When a spraying drone's arm is folded for the road, a snap clip grips it. We need the bracket that carries this clip on the fixed part of the arm, a carbon tube of 54 mm outside diameter that may not be drilled. With the tube's axis as datum, the clip's foot is centred 96 mm out to one side, and it points 40° away from the tube's direction. The foot is 36 mm high and 20 mm thick, with two M5 screws 18 mm apart in height. Pulling the arm free puts up to 550 N on the clip along its own direction. The bracket's position along the tube is set at assembly. It lives outdoors in spray, and 800 are made a year.

I clamp round the tube, since drilling is ruled out, and use PA6 because it is softer than the carbon and won't cut its surface. The part is milled from 30 mm plate: one outline, one angled cut and a few holes.

A ring with a 6 mm wall has a 5 mm slit between two ears, closed by one M5 bolt. Loosened, it slides along the tube to meet the folded arm. A stem 36 mm high, the same as the clip's foot, runs out from the ring and is cut off at the 40° angle. Two M5 threads, 12 mm deep, take the clip.

Of the 550 N, 421 N acts along the tube. A 34 × 20 mm window lightens the stem and leaves 16 × 30 mm of material. Near the window's inner end the bending stress is about 10 MPa, which suits nylon even when damp. Radii of 6.5 mm ease the stem and ears into the ring.

The slit is sized for a life in spray. Soaked through, PA6 grows by about 2%, which is 3.4 mm round the bore, so the ring slackens, and a 2 mm slit would shut before it grips the tube again. At 5 mm, over 1.5 mm is still open when it grips. The bolt must be drawn up again as the nylon takes up water, or the bracket can slide and turn on the tube.

The model, in CadQuery:

```python
"""Clip holder."""

from math import cos, hypot, radians, sin
import cadquery as cq

TUBE_D = 54
EAR_OUT = 47
EAR_H = 22
EAR_Y = 41
SLIT = 5  # soaked PA6 grows by 3.4 mm round the bore, and the ring must still close on the tube
HOLDER_T = 30
HOLDER_FACE = 96
HOLDER_STEM = 36
CLIP_ANGLE = 40
CLIP_SCREW = 9
PITCH = {3: 0.5, 4: 0.7, 5: 0.8, 6: 1, 8: 1.25, 10: 1}  # M10 is fine
CLEAR = {3: 3.4, 4: 4.5, 5: 5.5, 6: 6.6, 8: 8.5}


def tapped(body, plane, points, d, depth):
    """A blind thread with the core hole that runs on beneath it."""
    return (
        body.copyWorkplane(cq.Workplane(plane))
        .pushPoints(points)
        .hole(d, depth)
        .pushPoints(points)
        .hole(round(d - PITCH[d], 1), depth + 2 * PITCH[d])
    )


def polar(radius, angle):
    return radius * cos(radians(angle)), radius * sin(radians(angle))


CLIP_WAY = (*polar(1, CLIP_ANGLE), 0)


def make_clip_holder():
    r, t = TUBE_D / 2 + 6, HOLDER_T / 2
    clip_face = cq.Plane(origin=(0, HOLDER_FACE, 0), xDir=(0, 0, 1), normal=CLIP_WAY)

    holder = (
        cq.Workplane("YZ")
        .circle(r)
        .extrude(t, both=True)
        .moveTo(HOLDER_FACE / 2 + t, 0)
        .rect(HOLDER_FACE + 2 * t, HOLDER_STEM)
        .extrude(t, both=True)
        .moveTo(-EAR_OUT / 2, 0)
        .rect(EAR_OUT, 2 * EAR_H)
        .extrude(t, both=True)
    )
    holder = (
        holder.edges("|X")
        .filter(lambda e: abs(hypot(e.Center().y, e.Center().z) - r) < 0.01 and abs(e.Center().z) > 1)
        .fillet(6.5)
    )

    window = cq.Workplane("YZ").moveTo(55, 0).rect(34, 20).extrude(t, both=True).edges("|X").fillet(7)
    beyond_face = cq.Workplane(clip_face).rect(100, 100).extrude(50)
    bore = cq.Workplane("YZ").circle(TUBE_D / 2).extrude(t, both=True)
    slit = cq.Workplane("YZ").moveTo(-EAR_OUT / 2, 0).rect(EAR_OUT, SLIT).extrude(t, both=True)
    ear_hole = cq.Workplane("XY").moveTo(0, -EAR_Y + 2).circle(CLEAR[5] / 2).extrude(HOLDER_T, both=True)
    holder = holder.cut(window).cut(beyond_face).cut(bore).cut(slit).cut(ear_hole)

    return tapped(holder, clip_face, [(CLIP_SCREW, 0), (-CLIP_SCREW, 0)], 5, 12)


result = make_clip_holder()
```
